Each end of a wardrobe is a frame of two posts and two rails round a thin panel. Please design the rail, one pattern for top and bottom. A case has four, so 1,200 a year.

Take the posts' outer face and the rail's outer edge (the one away from the panel) as datums. The posts stand 393 apart. Their mortises are 19 deep, 6.2 wide, centred 9.5 in from the outer face, and run from 6.9 to 63.1 from the outer edge. The panel is plywood, 6 thick, centred on the same 9.5, and its edge lies 64.5 from the outer edge. It is glued in.

At the top, a strip that holds the wardrobe's lid is glued to the rail's inner face, and fills the space from 19 to 45 in. A 200 N push on the case puts about 100 N along each end. The bedroom is damp in summer and dry in winter.

Cedar, 19 thick and 70 wide, puts the inner face where the strip needs it and the outer face flush with the posts. The tenons are 6 thick, about a third of the board, 56 wide and 18 long, which leaves 1 at the bottom of the mortise for glue. Shoulders of 7 at each edge hide the mortise's ends.

One edge has a groove 6.2 wide and 6 deep. The panel enters 5.5, so 0.5 stays free at the bottom. The groove runs right through and passes 1 clear of the tenons, so it is cut in one pass.

Nothing else is cut, so the same rail turned over serves at the top. Plywood hardly swells or shrinks in its plane, so the panel can be glued in spite of the damp summers and dry winters. With the panel glued in, the 100 N runs along the groove and the tenons don't have to resist racking alone.

CAD program (OpenSCAD, mm):

```openscad
// Side rail.

$fn = 96;

BOARD = 19;
PLY = 6;
FIT = 0.2; // room for glue in mortises and grooves
TENON = 6;
TENON_L = 18;
SETBACK = 7;
PANEL_GROOVE = 6;
POST = 45;
DEPTH = 483;
SIDE_SPAN = DEPTH - 2 * POST;
SIDE_RAIL_H = 70;
eps = 0.01;

// A board between two shoulders, with a tenon on each end.
module rail(length, width) {
    translate([-length / 2, 0, 0])
        cube([length, BOARD, width]);
    translate([-length / 2 - TENON_L, (BOARD - TENON) / 2, SETBACK])
        cube([length + 2 * TENON_L, TENON, width - 2 * SETBACK]);
}

module groove() {
    translate([-DEPTH / 2, (BOARD - PLY - FIT) / 2, SIDE_RAIL_H - PANEL_GROOVE])
        cube([DEPTH, PLY + FIT, PANEL_GROOVE + eps]);
}

difference() {
    rail(SIDE_SPAN, SIDE_RAIL_H);
    groove();
}
```
